- Closes the opening under a tilting camera head, so that owners reach the memory card but not the circuit board.
- Origin at the head's centre, x right, y up, z forward.
- Front shell: opening of 17 mm radius about the y axis, round at its front end.
- Main board: back face z 11, lower edge y −28; holes at (−18.7, 15) and (±17, −18).
- microSD card, 11 × 1 mm: centre x −4.5, z 10.1, pushed in along y. Reset button: x 8.5, z 10.3, pressed with a pin.
- A yoke 30 mm wide swings through the opening behind the board.
- A 2.6 mm cable reaches its plug at (−11, 8.1). It must be anchored near x −13, z −2, so that tilting never pulls the plug.
- Seen when the head looks up; should look dark. 100,000 a year.

Three jobs meet here: a face, a shield and a cable anchor. One black ABS moulding does them all, at the cost of two slides, one for the openings in the face and one for the anchor's notches.

The face is 1.2 mm thick, 0.3 mm below the board's edge, and has a 16.6 mm radius, which leaves 0.4 mm in the opening. The card slot is 11.5 × 1.3 mm and the reset hole 1.5 mm. Both have 0.8 mm funnels, because the owner finds them by feel.

A plate at z 7 covers about the lowest third of the board. Hollow posts keep it 2.8 mm off the board, on three of the board's own holes, so the same screws hold both. Two wings run back to z −4 and pass the yoke with 0.6 mm on each side.

An arm reaches up to the cable's plug and carries a 5 mm tongue. Slots on both sides of the cable take a tie.

CAD program (CadQuery, mm):

```python
"""Throat cover."""

import math
import cadquery as cq

THROAT_R = 17  # the opening under the ball
PLATE = 1.6
RIB = 1.1
DRAFT = 0.75  # ribs and seats; round posts take one degree
SLOPE, POST_SLOPE = math.tan(math.radians(DRAFT)), math.tan(math.radians(1))
FIT = 0.1
CLEAR_D = 2.2
BOSS_D = 4.4
HARNESS_D = 2.6
TIE_W = 2.5
TIE_T = 1
TIE_SLOT = (TIE_T + 1, TIE_W + 1)  # one on each side of a bar as wide as the harness
TONGUE_W, TONGUE_END = 5, 1.5
MAIN_Z = 11
MAIN_BOTTOM = -28
MAIN_HOLES = [(18.7, 15), (-18.7, 15), (17, -18), (-17, -18)]
EAR_D = 5.6
CARD_AT = (-4.5, -20.6)
CARD_SLOT, CARD_Z, FUNNEL = (11.5, 1.3), MAIN_Z - 0.9, 0.8
RESET_AT, RESET_Z, RESET_HOLE = (8.5, -25.6), MAIN_Z - 0.7, 1.5
COVER_T, COVER_Z, COVER_TOP = 1.2, 7, -10
FASCIA_Y, FASCIA_Z, FASCIA_R = MAIN_BOTTOM - 0.3 - COVER_T, 5.9, THROAT_R - 0.4
WING_X, WING_Y, WING_Z = 15.6, (-28, -21.5), -4
COVER_HOLES, TONGUE_X, HEAD_TIE_Z = MAIN_HOLES[1:], -13, -2
HEAD_HARNESS = (10, (-11, 8.1), 90)


def post(d, length, slope=POST_SLOPE):
    """A drafted post, d across at its tip on z = 0, with its root at z = length."""
    return (
        cq.Workplane("XZ")
        .polyline([(0, 0), (d / 2, 0), (d / 2 + abs(length) * slope, length), (0, length)])
        .close()
        .revolve(360, (0, 0, 0), (0, 1, 0))
    )


def rib(x0, x1, y0, y1, tip, root):
    """A drafted rib, of these sizes at its tip."""
    grow = 2 * abs(root - tip) * SLOPE
    return (
        cq.Workplane("XY", origin=((x0 + x1) / 2, (y0 + y1) / 2, root))
        .rect(abs(x1 - x0) + grow, abs(y1 - y0) + grow)
        .extrude(tip - root, taper=DRAFT)
    )


def tie_slots():
    """The two slots through which a tie goes round the harness and the bar between them."""
    return (
        cq.Workplane("XY")
        .pushPoints([(-PLATE / 2, side * (HARNESS_D + TIE_SLOT[0]) / 2) for side in (1, -1)])
        .box(PLATE + 1, *TIE_SLOT)
    )


face, top, tongue_y = cq.Plane.named("XZ", origin=(0, FASCIA_Y, 0)), COVER_Z + COVER_T, HEAD_HARNESS[1][1]
upper, lower = COVER_HOLES[0], COVER_HOLES[1]

# the dark face that shows at the neck
profile = (
    cq.Workplane("YZ")
    .polyline([
        (FASCIA_Y, FASCIA_Z),
        (FASCIA_Y + COVER_T, FASCIA_Z),
        (FASCIA_Y + COVER_T, top),
        (FASCIA_Y + COVER_T - 1.2 * FIT, THROAT_R),
        (FASCIA_Y, THROAT_R),
    ])
    .close()
    .extrude(THROAT_R, both=True)
)
card_slot = (
    cq.Workplane(face)
    .center(CARD_AT[0], CARD_Z)
    .rect(*CARD_SLOT)
    .extrude(-COVER_T)
    .edges("|Y")
    .fillet(0.3)
)
reset_hole = cq.Workplane(face).center(RESET_AT[0], RESET_Z).circle(RESET_HOLE / 2).extrude(-COVER_T)
fascia = (
    cq.Workplane(face)
    .circle(FASCIA_R)
    .extrude(-COVER_T)
    .intersect(profile)
    .cut(card_slot)
    .cut(reset_hole)
)
rims = [edge for wire in fascia.faces("<Y").val().innerWires() for edge in wire.Edges()]
fascia = fascia.newObject(rims).chamfer(FUNNEL)

# a plate behind the board's lowest third, and an arm to the harness's socket
wide, arm = WING_X + RIB + 0.2, upper[0] - 0.8
cover = (
    cq.Workplane("XY", origin=(0, 0, COVER_Z))
    .polyline([
        (-wide + 3, FASCIA_Y + COVER_T - 0.2),
        (-wide, WING_Y[0] - 0.2),
        (-wide, lower[1]),
        (arm, lower[1]),
        (arm, upper[1]),
        (TONGUE_X + 0.1, upper[1]),
        (TONGUE_X + 0.1, COVER_TOP),
        (wide, COVER_TOP),
        (wide, WING_Y[0] - 0.2),
        (wide - 3, FASCIA_Y + COVER_T - 0.2),
    ])
    .close()
    .extrude(COVER_T)
)
ears = cq.Workplane("XY", origin=(0, 0, COVER_Z)).pushPoints(COVER_HOLES).circle(EAR_D / 2).extrude(COVER_T)
cover = cover.union(ears).union(fascia)
for side in (1, -1):  # wings close the throat beside the yoke
    cover = cover.union(rib(side * WING_X, side * (WING_X + RIB), *WING_Y, WING_Z, COVER_Z))
tongue = rib(
    TONGUE_X - PLATE + FIT / 2,
    TONGUE_X - FIT / 2,
    tongue_y - TONGUE_W / 2,
    tongue_y + TONGUE_W / 2,
    HEAD_TIE_Z - TIE_SLOT[1] / 2 - TONGUE_END,
    COVER_Z,
)
cover = cover.union(tongue).cut(tie_slots().translate((TONGUE_X, tongue_y, HEAD_TIE_Z)))
for x, y in COVER_HOLES:
    cover = cover.union(post(BOSS_D + 0.2, top - MAIN_Z).translate((x, y, MAIN_Z)))
    cover = cover.cut(post(CLEAR_D, COVER_Z - MAIN_Z).translate((x, y, MAIN_Z)))

result = cover
```
